Two equal wheels carry a small plastic chain in a robot's wrist, one driving the other at the same speed. Their axles are 35.8 mm apart. The chain is bought: 19 links of 6.4 mm pitch, with 1 mm rollers and 4.2 mm between its inner plates.

Each wheel turns with a 4.8 mm cross axle (1.8 mm arms), and neighbours on the axle leave it 8 mm of length. A slip clutch ahead of the chain limits the torque to 0.025 N m. It would be useful if the same wheel could also mesh as a plain module 1 gear when crews rebuild the arm. Dry, indoors. We need both wheels for one arm this year.

The chain's loop is 19 × 6.4 = 121.6 mm. Take off two straights of 35.8 mm and 50 mm is left to wrap the wheels, which asks for a pitch radius of 8 mm. In module 1 that is 16 teeth. Their spacing is 3.14 mm, so the chain drops into every second gap, and the wheel still works as an ordinary gear.

I print it in resin for the sake of the teeth. They are 3.8 mm wide, which leaves 0.2 mm on each side between the chain's plates. The clutch limits the chain pull to 0.025 / 0.008 = 3 N, so strength isn't a concern.

The hub is 6.2 mm across and 7.8 mm long, with a cross hole that grips the axle. Four 2.8 mm holes pass through the disc between hub and teeth.

CAD program (FreeCAD, mm):

```python
"""Gear 16."""

import math
import FreeCAD as App
import Part
from FreeCAD import Vector

PITCH = 8
PLAY = 0.2  # an element is this much short of its pitches
THICK = PITCH - PLAY
RECESS_D = 6.2
CROSS_D = 4.75  # a cross hole grips the axle's four tips
CROSS_ARM = 1.82
PRESSURE_ANGLE = 20
ADDENDUM = 0.8
DEDENDUM = 1.05
BACKLASH = 0.14  # off each wheel's teeth, in modules
GEAR_FACE = 3.8
SPROCKET_HOLES = (4.6, 2.8)  # radius, diameter
SPROCKET_TEETH = 16


def polar(r, degrees, z=0):
    return Vector(r * math.cos(math.radians(degrees)), r * math.sin(math.radians(degrees)), z)


def line(a, b):
    return Part.LineSegment(a, b).toShape()


def arc(a, b, c):
    return Part.Arc(a, b, c).toShape()


def cross(across=CROSS_D, arm=CROSS_ARM):
    """The section of a cross hole or a cross axle."""
    r = across / 2
    half = math.degrees(math.asin(arm / across))
    edges = []
    for angle in (0, 90, 180, 270):
        corner = polar(arm / math.sqrt(2), angle + 45)
        edges.append(arc(polar(r, angle - half), polar(r, angle), polar(r, angle + half)))
        edges.append(line(polar(r, angle + half), corner))
        edges.append(line(corner, polar(r, angle + 90 - half)))
    return Part.Face(Part.Wire(edges))


def flank(teeth, tip, root, backlash):
    """One involute flank from root to tip: (radius, degrees from the middle of the tooth)."""
    pitch_r = teeth / 2
    base_r = pitch_r * math.cos(math.radians(PRESSURE_ANGLE))

    def involute(r):
        a = math.acos(min(base_r / r, 1))
        return math.tan(a) - a

    start = max(base_r, root)
    radii = [root] * (root < start) + [start, (start + tip) / 2, tip]
    return [(r, math.degrees((math.pi / 2 - backlash) / teeth + involute(pitch_r) - involute(r))) for r in radii]


def toothed(teeth, addendum=ADDENDUM, dedendum=DEDENDUM, backlash=BACKLASH):
    """The outline of a spur gear with a tooth on +X."""
    side = flank(teeth, teeth / 2 + addendum, teeth / 2 - dedendum, backlash)
    edges, step = [], 360 / teeth
    for k in range(teeth):
        rising, falling = ([polar(r, k * step + way * a) for r, a in side] for way in (-1, 1))
        if len(side) > 3:
            edges.append(line(rising[0], rising[1]))
        edges.append(arc(*rising[-3:]))
        edges.append(line(rising[-1], falling[-1]))
        edges.append(arc(falling[-1], falling[-2], falling[-3]))
        if len(side) > 3:
            edges.append(line(falling[1], falling[0]))
        edges.append(line(falling[0], polar(side[0][0], (k + 1) * step - side[0][1])))
    return Part.Face(Part.Wire(edges))


def spur_gear(teeth):
    """A gear with a cross hole in a hub one pitch long."""
    wheel = toothed(teeth).translated(Vector(0, 0, -GEAR_FACE / 2)).extrude(Vector(0, 0, GEAR_FACE))
    hub_r = min(RECESS_D / 2, teeth / 2 - DEDENDUM - PLAY / 4)
    hub = Part.makeCylinder(hub_r, THICK, Vector(0, 0, -THICK / 2))
    hole = cross().translated(Vector(0, 0, -THICK)).extrude(Vector(0, 0, 2 * THICK))
    return wheel.fuse(hub).removeSplitter().cut(hole)


part = spur_gear(SPROCKET_TEETH)
for angle in (45, 135, 225, 315):
    base = polar(SPROCKET_HOLES[0], angle, -THICK / 2)
    part = part.cut(Part.makeCylinder(SPROCKET_HOLES[1] / 2, THICK, base))

result = part.removeSplitter()
Part.show(result)
```
